Inside a servo, a hardened steel pinion turns on a fixed, ground steel pin of 2.02 mm. The pinion can't run on the pin directly; this part goes between them and turns with the pinion.

The pinion's bore is 4.00 mm and 6.3 mm long, chamfered at its lower end, z = 0, where the part goes in. The same end rests on another gear that turns faster, so nothing may stand below z = 0. A fixed bush face lies at z = 6.4. The pin is threaded through from below relative to the pinion, as the gear is dropped over it.

When the horn is jammed, the two meshes push the same way, 295 N and 157 N. Free speed is 186 rpm, in grease. The shop grinds no bore under 3 mm. 4,000 a year.

Some 450 N on a 2 mm pin asks for a bearing metal with as much length as the pinion offers. Phosphor bronze, turned from rod, takes it: 452 N / (2.02 × 5.7 mm) is 39 MPa at stall.

The sleeve is 6 mm long, flush at z = 0 and 0.3 mm short of the pinion's upper face, so it never touches the fixed bush. Its outside is 4.02 mm, a 0.02 mm press in the pinion. The leading end has a 0.3 mm chamfer for pressing, while the flush end has only a 0.1 mm broken edge.

The shop can't grind so small a bore, so it is reamed, and sized again to 2.035 mm after pressing has closed it. That leaves 0.015 mm on the pin. A 0.3 mm chamfer at the lower mouth finds the pin when the gear is dropped on.

CAD program (CadQuery, mm):

```python
"""Gear sleeve. Lines the pinion, flush at z = 0 with the face that rests on the faster gear."""

import cadquery as cq

LEAD_IN, EDGE = 0.3, 0.1
PRESS = 0.02
BUSH_SEAT_D = 4
SLEEVE_L = 6
BUSH_BORE = 2.035  # sized again after pressing

sleeve = (
    cq.Workplane("XY")
    .circle((BUSH_SEAT_D + PRESS) / 2)
    .extrude(SLEEVE_L)
    .faces("<Z").edges().chamfer(EDGE)
    .faces(">Z").edges().chamfer(LEAD_IN)
    .faces(">Z").workplane().hole(BUSH_BORE)
    .faces("<Z").edges(cq.selectors.RadiusNthSelector(0)).chamfer(LEAD_IN)
)

result = sleeve
```
